A small stereo camera on a robot's picking head has to look at the point where the jaws meet, and this part holds it on the head's flat outer plate. From two M5 threads in that plate, 40 mm apart across the head, the grip point lies 212 mm ahead and 44 mm below the plate's outer face; the camera, 70 g, is 80 mm wide and 26 mm high, is held by two M5 screws 66 mm apart, sees from 70 to 500 mm, and has its 4 mm cable at the middle of its back. It looks through a notch in the plate, which starts 53 mm ahead of the threads, 36 mm wide, and widens to 54 mm at the plate's front edge. Leaves brush past it in rain, and 20 are needed a year.

A single fold does the job: a foot on the plate and a flange for the camera, in 3 mm S235, laser-cut, bent and then painted against rust, stiff enough to hold its aim when a twig hits it.

The camera's mounting face ends up about 29 mm above the plate and 35 mm ahead of the foot screws. The grip point is then 177 mm ahead and 73 mm lower, an angle of 22°, so the flange leans forward by 22° from square. The lenses are some 165 mm from the grip point, well inside their range.

The flange is 82 mm wide and reaches 15 mm beyond the camera's middle, so it backs the whole body. Its two holes are tapped M5, which saves nuts behind it, and an 11 mm hole in the middle lets the cable through. The foot has two 5.5 mm holes.

The model, in CadQuery:

```python
"""Camera bracket. x runs ahead from the head's rear mounting face, 258 mm behind the foot's screws; z runs up from the plate's outer face."""

from math import cos, radians, sin, tan
import cadquery as cq

CAMERA_X, CAMERA_UP, CAMERA_TILT, CAMERA_BRACKET_T = 280, 30, 22, 3  # the head's camera aims at the grip point
CLEAR = {3: 3.4, 4: 4.5, 5: 5.5, 6: 6.6, 8: 9, 10: 11, 12: 13.5, 16: 17.5, 20: 22, 36: 37}

HEAD_CAMERA_SCREWS = [(-33, 0), (33, 0)]
CAMERA_BRACKET_SCREWS, CAMERA_BRACKET_FOOT = [(CAMERA_X - 22, y) for y in (-20, 20)], (CAMERA_X, CAMERA_BRACKET_T / 2)
CAMERA_WAY = (sin(radians(CAMERA_TILT)), cos(radians(CAMERA_TILT)))
CAMERA_NORMAL = (CAMERA_WAY[1], 0, -CAMERA_WAY[0])


def camera_point(up, out):
    """The x and z of a point so far up the tilted flange and out from its middle."""
    return (
        CAMERA_BRACKET_FOOT[0] + up * CAMERA_WAY[0] + out * CAMERA_NORMAL[0],
        CAMERA_BRACKET_FOOT[1] + up * CAMERA_WAY[1] + out * CAMERA_NORMAL[2],
    )


def make_camera_bracket():
    half = CAMERA_BRACKET_T / 2
    miter = half * tan(radians(90 - CAMERA_TILT) / 2)
    outer, inner = (CAMERA_X + miter, 0), (CAMERA_X - miter, CAMERA_BRACKET_T)
    face_x, face_z = camera_point(CAMERA_UP, half)
    camera_face = cq.Plane(origin=(face_x, 0, face_z), xDir=(0, 1, 0), normal=CAMERA_NORMAL)

    # Sheet that is folded along y
    bracket = (
        cq.Workplane("XZ")
        .polyline([
            (CAMERA_X - 34, 0),
            outer,
            camera_point(CAMERA_UP + 15, half),
            camera_point(CAMERA_UP + 15, -half),
            inner,
            (CAMERA_X - 34, CAMERA_BRACKET_T),
        ])
        .close()
        .extrude(41, both=True)
    )
    bracket = bracket.edges("|Y").edges(cq.NearestToPointSelector((inner[0], 0, inner[1]))).fillet(3)
    bracket = bracket.edges("|Y").edges(cq.NearestToPointSelector((outer[0], 0, outer[1]))).fillet(3 + CAMERA_BRACKET_T)

    foot_holes = (
        cq.Workplane("XY")
        .pushPoints(CAMERA_BRACKET_SCREWS)
        .circle(CLEAR[5] / 2)
        .extrude(CAMERA_BRACKET_T)
    )
    camera_holes = (
        cq.Workplane(camera_face)
        .pushPoints(HEAD_CAMERA_SCREWS)
        .circle(5 / 2)
        .extrude(-CAMERA_BRACKET_T)
    )
    lens_hole = cq.Workplane(camera_face).circle(11 / 2).extrude(-CAMERA_BRACKET_T)
    return bracket.cut(foot_holes).cut(camera_holes).cut(lens_hole)


result = make_camera_bracket()
```
